A punch turret needs six firm clicks, and there is only a thin sheet cheek to mount them on. Datum: a tapped M2.5 hole in the cheek's outer face, x toward the click point, mm.

The click point is at x = 31.5, through a 5.6 mm window. The cheek is 1.52 thick, and the hub's face lies 1.72 below the outer face. It has 90° grooves, 1.4 deep, that run square to x. Beside the window, centred at (31.5, 11.4), a bearing rim 16 in diameter stands 1.1 proud and must stay clear. Behind the screw a 1.2 high step crosses the cheek, its foot 5.2 from the screw's axis and 21° off square to x. It is a 31° slope with a 2.3 radius at the foot; use it if it helps.

Press with about 7 N in a groove. A thumb at 23.7 mm radius must turn the hub either way with 20 N at most. It has to work for thousands of clicks. 100,000 a year.

With no depth for a ball and spring, I make spring, nose and mounting from one strip: C67S, 0.61 mm thick, stamped and bent soft, then hardened to 45 HRC, plated, and baked straight afterwards, since hydrogen from the plating can crack steel this hard.

The end dips through the window and curls up again, so the hub can push it out from either side. The curl's outer radius is 1.61 mm. In a 90° groove it touches both flanks, which leaves no play, and it lifts 0.73 mm to ride on the face, the position shown. The arm is formed 5° lower than it sits, which bends it about 2.4 mm. I estimate 10 N on the face and 7 N in a groove, to be tested.

It tapers from about 10 mm at the root to 2.8 mm at the nose, which spreads the bending and clears the rim. At the root, 10 N × 28 mm gives roughly 465 MPa, hence the hardening. The slanted heel lies along the foot of the step and shows how the leaf should point, but it can ride up the slope, so it won't stop the leaf from turning. One screw in a close 2.6 mm hole is still enough, because the hub pushes along x, in line with the screw. Hold the leaf straight while tightening: the nose has only about 0.6 mm to each side in the window.

The model, in FreeCAD:

```python
"""Detent leaf."""

from math import acos, atan2, cos, degrees, radians, sin, tan
import FreeCAD as App
import Part
from FreeCAD import Vector

SHEET = 1.52
PLAY = 0.2
CHEEK_R = 14.3
TURRET_REACH = 48.6
TURRET_ANGLE = 114
CLICK_R = 11.4
LEAF_OUTLINE = [(2, -5, 0), (26, -2, 0), (28.5, -1.4, 0), (35, -1.4, 0), (35, 1.4, 0), (28.5, 1.4, 0), (26, 2.2, 0), (18, 4.5, 20), (2, 5, 0), (-3.6, 5, 1), (-7.9, -6, 1)]
LEAF_SCREW, LEAF_ROOT = (-2.4, 15.8), 3.5
LEAF_T, LEAF_BEND_R, LEAF_RISE = 0.61, 1, 7
NOSE_DOWN, NOSE_UP, NOSE_TAIL = 72, 78, 0.5  # the tip dips through the window and curls up again, so it rides both ways
SCREW_HOLE = 2.6


def polar(r, angle):
    return Vector(r * cos(radians(angle)), r * sin(radians(angle)), 0)


TURRET_AT = polar(TURRET_REACH, TURRET_ANGLE)
TO_SCREW = Vector(*LEAF_SCREW) - TURRET_AT
WINDOW_ANGLE = degrees(atan2(TO_SCREW.y, TO_SCREW.x) + acos(CLICK_R / TO_SCREW.Length))  # the leaf lies square to the groove under its nose
WINDOW_AT = TURRET_AT + polar(CLICK_R, WINDOW_ANGLE)


def rounded(corners):
    """A prism from its corners (x, y, radius)."""
    points = [Vector(x, y, -CHEEK_R) for x, y, radius in corners]
    body = Part.Face(Part.makePolygon(points + points[:1])).extrude(Vector(0, 0, 2 * CHEEK_R))
    for x, y, radius in corners:
        if radius:
            corner = Vector(x, y, 0)
            edge = min(body.Edges, key=lambda e: e.CenterOfMass.distanceToPoint(corner))
            body = body.makeFillet(radius, [edge])
    return body


def leaf_line():
    """Heel, root, knee, nose and tip of the leaf's underside, with the nose riding on the hub's face."""
    nose, half, root = LEAF_BEND_R + LEAF_T, radians(NOSE_DOWN + NOSE_UP) / 2, Vector(LEAF_ROOT, 0, 0)
    centre = Vector((WINDOW_AT - Vector(*LEAF_SCREW)).Length, nose - SHEET - PLAY, 0)
    apex = centre + polar(nose / cos(half), (NOSE_UP - NOSE_DOWN) / 2 - 90)
    rise, dip = polar(1, LEAF_RISE), polar(1, -NOSE_DOWN)
    knee = root + rise * ((apex - root).cross(dip).z / rise.cross(dip).z)
    return [Vector(LEAF_OUTLINE[-1][0], 0, 0), root, knee, apex, apex + polar(nose * tan(half) + NOSE_TAIL, NOSE_UP)]


def leaf_side(height):
    """Points along the leaf at a height above its underside: heel, then start, middle and end of each bend, then tip."""
    heel, *corners, tip = leaf_line()
    angles = [0, LEAF_RISE, -NOSE_DOWN, NOSE_UP]
    radii = [LEAF_BEND_R + LEAF_T, LEAF_BEND_R, LEAF_BEND_R + LEAF_T]
    stations = [(heel, angles[0])]
    for corner, radius, a, b in zip(corners, radii, angles, angles[1:]):
        r = radius if b > a else -radius  # positive where the leaf bends upwards
        setback = r * tan(radians(b - a) / 2)
        start, end, middle = corner - polar(setback, a), corner + polar(setback, b), (a + b) / 2
        centre = start + polar(r, a + 90)
        stations += [(start, a), (centre - polar(r, middle + 90), middle), (end, b)]
    stations.append((tip, angles[-1]))
    points = [p + polar(height, angle + 90) for p, angle in stations]
    return [Vector(p.x, -CHEEK_R, p.y) for p in points]


underside, top = leaf_side(0), leaf_side(LEAF_T)[::-1]
section = []
for side, other in ((underside, top), (top, underside)):
    for i in (1, 4, 7):
        section.append(Part.makeLine(side[i - 1], side[i]))
        section.append(Part.Arc(side[i], side[i + 1], side[i + 2]).toShape())
    section.append(Part.makeLine(side[-2], side[-1]))
    section.append(Part.makeLine(side[-1], other[0]))
strip = Part.Face(Part.Wire(section)).extrude(Vector(0, 2 * CHEEK_R, 0))

screw_hole = Part.makeCylinder(SCREW_HOLE / 2, 2 * CHEEK_R, Vector(0, 0, -CHEEK_R))
leaf = strip.common(rounded(LEAF_OUTLINE)).cut(screw_hole).removeSplitter()

result = leaf
Part.show(result)
```
